The cradle catches a landing drone by its belly and centres it on an outdoor deck. Datum: middle of the seated belly, on the deck; the nose points to -y.

- Belly: flat, 53 wide, 69 long, corners of radius 4, to rest 8 mm above the deck. The hull round it is 62 wide, and its underside lies 15 above the deck.
- The drone, 1.1 kg, comes down up to 11 mm to the side, 5 ahead or 30 behind, and must slide into place by its own weight.
- Front legs: at x ±142, y -119. Each slides down into a cup of its own, 30 high, whose rear wall slopes at 45 degrees and the others more steeply.
- Deck: 2 mm sheet with 3.4 holes at x ±49, y ±35.
- Room at deck level: x ±78, y -52 to 87.
- Rear arms pass over it: behind y = -8 and beyond x ±25, stay under 15 high.
- Rear propellers: 108 radius about x ±124, y 90; blades 37 above the deck.
- A switch, 13.3 x 5.3 x 6.5, stands on the deck at x -11, y -27; its 2.6 plunger must reach the belly.
- Rain and sun. 60 a year.

Sliding home by weight alone asks for steep, smooth faces, and the three catch distances differ, so each side gets its own shape. I print it in PA12 and tumble it smooth.

The base is 114 x 98 mm and 14 mm high. A funnel with 50-degree flanks leads to a seat with 0.1 mm of play a side. It catches 5 mm all round, just enough for the front. For the 11 mm sideways, two cheeks carry the same slope up to 28 mm and catch nearly 17 mm. They end at y = -11, ahead of the arms.

Behind, a ramp rises to 30 mm and reaches far enough for a belly 30 mm aft. It slopes at about 33 degrees and carries the tail, while the front legs ride on the 45-degree walls of their cups and keep the belly off the flat seat until it is home. So the drone slides if friction stays below 0.64. It is only 12 mm wide, to stand between the propeller discs, and lies 7 mm under the blades' plane.

The underside is hollow, leaving a 3 mm seat floor. A small pocket holds the switch down on the deck, and four 2.3 mm pilot holes take screws from below.

With a closed rim, the seat is a basin 6 mm deep, and rain can leave it only by the 0.7 mm gap round the plunger, which dirt or ice soon shuts. So a slot 5 mm wide runs through the middle of the front rim, down to the seat floor, and lets out all but what clings to the flat floor. The belly, 53 mm wide, slides over the slot without catching in it.

The model, in build123d:

```python
"""Cradle. Its funnel, cheeks and ramp centre the belly of a drone that lands up to 11 to the side, 5 ahead or 30 aft. Their faces are tumbled smooth."""

import math
from build123d import *

UP = (0, 0, 1)
DOWN = (0, 0, -1)
SIDES = (-1, 1)
STANDING = (Align.CENTER, Align.CENTER, Align.MIN)


def at(x, y, z, way=UP, along=None):
    """A place whose z axis points that way."""
    return Plane((x, y, z), x_dir=along, z_dir=way).location


T = 2  # the deck's sheet
PILOT = {2.2: 1.7, 2.9: 2.3, 3.5: 2.8}  # for thread-forming screws in nylon
SEAL_SHUT = 3
OUT = 530
DECK_Z = 96
TRAY_L = 499
TRAY_REAR = TRAY_L + T - SEAL_SHUT - OUT
TRAY = Pos(0, TRAY_REAR, DECK_Z)  # origin: on the deck, in the middle of its rear edge
CRADLE_Y, CRADLE_W, CRADLE_L, CRADLE_H, SEAT_H = -264, 114, 98, 14, 8
BELLY, SEAT_PLAY, FLANK = (53, 69), 0.1, 50  # the drone's belly; its play in the seat; the slope of the funnel and cheeks
CHEEK_H, CHEEK_Y = 28, -11  # the cheeks end ahead of the rear arms
TAIL_RAMP_H, TAIL_RAMP_L, TAIL_RAMP_W = 30, 25, 12  # the ramp lies under the tail, between the rear propellers' discs and lower than their blades
CRADLE_SCREWS_AT = [(x, y) for x in (-49, 49) for y in (-35, 35)]
SEAT_SWITCH_SIZE = (13.3, 5.3, 6.5)
SEAT_SWITCH_AT = (-11, -27)
SEAT_PLUNGER_D = 2.6
RAIN_SLOT_W = 5  # drains the seat to the front


def spots(place, points, z=0.0, way=UP):
    """Places at these x and y of a frame, at height z in it."""
    return [place * at(x, y, z, way) for x, y in points]


CRADLE = TRAY * Pos(0, CRADLE_Y, 0)
CRADLE_SCREWS = spots(CRADLE, CRADLE_SCREWS_AT, -T, DOWN)


def pierce(places, d, depth=9.0, frame=Location()):
    """Holes in the open part, which stands at frame, for the fasteners at these places."""
    with Locations(*[frame.inverse() * p for p in places]):
        Hole(d / 2, depth)


def upright(y):
    """The plane across the cradle at y: sketches have x and z, and extrude toward the front, -y."""
    return Plane.XZ.offset(-y)


seat = [size + 2 * SEAT_PLAY for size in BELLY]

def flank(k, z):
    """How far the funnel's side (k = 0) or end (k = 1) lies from the middle at height z."""
    return seat[k] / 2 + (z - SEAT_H) / math.tan(math.radians(FLANK))

with BuildPart() as cradle:
    with BuildSketch():
        RectangleRounded(CRADLE_W, CRADLE_L, 4)
    extrude(amount=CRADLE_H)
    with BuildSketch(upright(CHEEK_Y)):
        for s in SIDES:
            Polygon(*[(s * x, z) for x, z in ((flank(0, CRADLE_H), CRADLE_H), (CRADLE_W / 2, CRADLE_H), (CRADLE_W / 2, CHEEK_H), (flank(0, CHEEK_H), CHEEK_H))][::s], align=None)
    extrude(amount=CRADLE_L / 2 + CHEEK_Y - 4)
    with BuildSketch(Plane.YZ):
        top = flank(1, CRADLE_H) + TAIL_RAMP_L
        Polygon((flank(1, CRADLE_H), CRADLE_H), (CRADLE_L / 2, SEAT_H), (top + 2, TAIL_RAMP_H - 8), (top + 2, TAIL_RAMP_H), (top, TAIL_RAMP_H), align=None)
    extrude(amount=TAIL_RAMP_W / 2, both=True)
    for z, r in ((SEAT_H, 4), (CRADLE_H, 8)):
        with BuildSketch(Plane.XY.offset(z)):
            RectangleRounded(2 * flank(0, z), 2 * flank(1, z), r)
    loft(mode=Mode.SUBTRACT)
    with Locations((0, -CRADLE_L / 2, SEAT_H)):
        Box(RAIN_SLOT_W, CRADLE_L / 2, CRADLE_H, align=STANDING, mode=Mode.SUBTRACT)  # lets the rain out through the front rim
    with BuildSketch():
        RectangleRounded(CRADLE_W - 34, CRADLE_L - 14, 6)
    extrude(amount=SEAT_H - 3, mode=Mode.SUBTRACT)  # hollow below
    with Locations(SEAT_SWITCH_AT):  # holds the seat switch down on the deck
        length, width, high = SEAT_SWITCH_SIZE
        Box(length + 4.5, width + 4.5, SEAT_H, align=STANDING)
        Box(length + 0.5, width + 0.5, high, align=STANDING, mode=Mode.SUBTRACT)
        Hole(SEAT_PLUNGER_D / 2 + 0.7, SEAT_H)
    pierce(CRADLE_SCREWS, PILOT[2.9], 11.5, CRADLE)

result = cradle.part
```
